- Closes the top of a round catch cup in which a 300 mm wafer spins, and keeps mist in. Datum: the cup's axis and the top of its rim.
- Cup rim: 3 mm wide, outer radius 213, the wall below leaning in by 1.1°.
- Inside stands a ring, radius 196 up to height 11.4; its crest, at radius 183 to 185, reaches 25.4.
- Wafer and filtered air come through from above: leave at least 340 mm open.
- Nozzles cross at height 44. A bath stands outside at radius 222.
- Splashed with photoresist, PGMEA and PGME; 20 to 25 °C.
- Lifted off by hand for weekly washing, without tools.
- 200 a year for five years.

It only has to sit, shed liquid inward and come off by hand, so nothing fastens it. Natural PP stands the solvents. Turning it would take a 1.8 kg ring of plate for a cover of about 0.25 kg; with 1,000 to make, I mould it.

The cover rests on the cup's rim, and a skirt reaches 8 mm down outside with about 0.8 mm of play, so it finds its place without jamming. From there the wall rises, slopes inward and ends in a flat roof at height 36, 8 mm under the nozzles. It clears the ring's crest all round.

The mouth is 360 mm wide. At its edge a lip hangs about 3 mm below the roof's underside and turns back mist that creeps along it. Walls are about 3 mm, a little thinner at lip and skirt, with rounded corners, so the plastic cools evenly. The mould parts at the lip and at the skirt's edge.

The model, in FreeCAD:

```python
"""Cup cover. The lip inside the mouth checks backflow.

The origin lies on the cup's axis, 200 mm below the top of its rim.
"""

import math

import FreeCAD as App
import Part
from FreeCAD import Vector

CUP_R = 214
CUP_RIM = 200
CUP_TOP = 236
CUP_MOUTH_R = 180
SEAT_FILLET = 0.8
COVER_LIP, COVER_EDGE = (CUP_MOUTH_R - 0.2, CUP_TOP - 6), (CUP_R + 2.2, CUP_RIM - 8)  # radius and z of the lip's inner and the skirt's outer lower edge


def outline(corners):
    """A face in the XZ plane through corners (u, v) or (u, v, radius)."""
    points = [Vector(c[0], 0, c[1]) for c in corners]
    bends = []
    for i, corner in enumerate(corners):
        p = points[i]
        if len(corner) == 2:
            bends.append((p,))
            continue
        radius = corner[2]
        before = (points[i - 1] - p).normalize()
        after = (points[(i + 1) % len(points)] - p).normalize()
        half = before.getAngle(after) / 2
        setback = radius / math.tan(half)
        middle = (before + after).normalize() * (radius / math.sin(half) - radius)
        bends.append((p + before * setback, p + middle, p + after * setback))

    edges = []
    for i, bend in enumerate(bends):
        edges.append(Part.LineSegment(bends[i - 1][-1], bend[0]).toShape())
        if len(bend) == 3:
            edges.append(Part.Arc(*bend).toShape())
    return Part.Face(Part.Wire(edges))


def turned(profile):
    """A profile of (radius, z) corners, revolved about z."""
    return outline(profile).revolve(Vector(0, 0, 0), Vector(0, 0, 1), 360)


cover = turned([(CUP_R - 4, CUP_RIM), (CUP_R - 0.2, CUP_RIM, SEAT_FILLET), (CUP_R + 0.1, COVER_EDGE[1]), COVER_EDGE, (CUP_R + 2, CUP_RIM + 1), (CUP_R - 0.8, CUP_RIM + 4, 1.5), (CUP_R - 1.2, 218, 5),
                (196, CUP_TOP, 5), (CUP_MOUTH_R, CUP_TOP), COVER_LIP, (CUP_MOUTH_R + 2.3, COVER_LIP[1]), (CUP_MOUTH_R + 2.8, CUP_TOP - 3.2, 1.5), (194.7, CUP_TOP - 3.2, 2), (CUP_R - 4.4, 216.7, 2)])

result = cover
Part.show(result)
```
